This board plugs on top of an Uno R3 controller and connects a small sorting robot's two servos, one sensor, two trimmers and a start button.

Datum: the controller's corner by the power jack, x along its 68.6 mm side, y along the 53.4 mm side. Header rows at 2.54 mm pitch start at (27.94, 2.54) with 8 pins, (50.8, 2.54) with 6, (18.8, 50.8) with 10 and (45.72, 50.8) with 8. Pins are 0.64 mm square.

The boards sit 11 mm apart. The USB socket and jack are 10.9 mm high and reach x = 11. The reset button at (6, 49) must stay usable.

Leads arrive on 3-pin plugs at 2.5 mm pitch, whose sockets are 9.9 mm long with 0.64 mm pins. Each servo also needs a 6.3 mm capacitor. The 12 mm start button gets 20 N from eager thumbs. Stay within the controller's outline.

A 1.6 mm FR4 board in the controller's own outline uses all the room allowed. One corner is notched back to x = 12.4 and y = 46.5, so a finger reaches the reset button.

Only 0.1 mm separates the board from the USB socket and jack, so no soldered hole lies below x = 15; a solder joint there would hold the board up.

Each servo has its own column, at x = 35.5 and 49, with socket, capacitor and trimmer in line, so pupils can see what belongs together. The 13.5 mm pitch leaves 3.6 mm between sockets. The sensor's socket stands apart at (59.5, 13), turned a quarter.

The button is at (22.5, 10.5), about 10 mm from the nearest header pin. There 20 N × 10 mm over a 20 mm strip of board gives 23 MPa, little for FR4.

Header holes are 1 mm and socket holes 0.95 mm, just over the 0.91 mm diagonal of the pins. The controller's four 3.2 mm mounting holes are repeated.

The model, in build123d:

```python
"""Shield."""

from build123d import *

M3_CLEAR = 3.2
PCB = 1.6
UNO_L, UNO_W, UNO_SHOULDER, PITCH = 68.6, 53.4, 66, 2.54
UNO_TAIL = [(UNO_SHOULDER, 0), (UNO_SHOULDER, PITCH), (UNO_L, 2 * PITCH), (UNO_L, 37.9), (UNO_SHOULDER, 40.4), (UNO_SHOULDER, 51.9), (64.5, UNO_W)]
UNO_HOLES = [(14, 2.5), (15.3, 50.7), (66.1, 7.6), (66.1, 35.5)]
HEADERS = {"power": (8, 27.94, 2.54), "analog": (6, 50.8, 2.54), "high": (10, 18.8, 50.8), "low": (8, 45.72, 50.8)}  # pins, first pin's x and y
PIN_HOLE_D = 1
SHIELD_NOTCH = (12.4, 46.5)
COLUMNS = {"push": 49, "sort": 35.5}
SERVO_SOCKET_Y, CAPACITOR_Y, TRIMMER_Y = 40.5, 20, 13.5
SENSOR_SOCKET_AT, BUTTON_AT = (59.5, 13), (22.5, 10.5)
XH_PITCH = 2.5
XH_HOLE_D = 0.95
CAN_PITCH = 2.5
LEG_HOLE_D = 0.8
TRIMMER_LEGS = [(-PITCH, 0), (0, PITCH), (PITCH, 0)]
BUTTON_HOLE_D = 1.3
BUTTON_LEGS = [(x, y) for y in (2.5, -2.5) for x in (-6.25, 6.25)]
XH_PLACES = [*(Pos(x, SERVO_SOCKET_Y, PCB) for x in COLUMNS.values()), Pos(*SENSOR_SOCKET_AT, PCB) * Rot(0, 0, 90)]  # push, sort, sensor


def corners_near(sketch, *points):
    return [sketch.vertices().sort_by_distance(point)[0] for point in points]


def row(count, pitch=PITCH):
    return [(k * pitch, 0) for k in range(count)]


def shield_outline():
    x, y = SHIELD_NOTCH
    with BuildSketch() as outline:
        Polygon((0, 0), *UNO_TAIL, (x, UNO_W), (x, y), (0, y), align=None)
        fillet(corners_near(outline, (x, UNO_W), (x, y)), 1.5)
    return outline.sketch


XH_PINS = [(k * XH_PITCH, 0) for k in (1, 0, -1)]  # pins 1 to 3, with the keyed wall toward -y: ground, 5 V, signal
CAN_LEGS = [(side * CAN_PITCH / 2, 0) for side in (-1, 1)]

with BuildPart() as board:
    extrude(shield_outline(), PCB)
    with Locations(*UNO_HOLES):
        Hole(M3_CLEAR / 2)
    with Locations(*[(x + along, y) for pins, x, y in HEADERS.values() for along, _ in row(pins)]):
        Hole(PIN_HOLE_D / 2)
    with Locations(*XH_PLACES), Locations(*XH_PINS):
        Hole(XH_HOLE_D / 2)
    with Locations(*[(x, CAPACITOR_Y) for x in COLUMNS.values()]), Locations(*CAN_LEGS):
        Hole(LEG_HOLE_D / 2)
    with Locations(*[(x, TRIMMER_Y) for x in COLUMNS.values()]), Locations(*TRIMMER_LEGS):
        Hole(LEG_HOLE_D / 2)
    with Locations(BUTTON_AT), Locations(*BUTTON_LEGS):
        Hole(BUTTON_HOLE_D / 2)

result = board.part
```
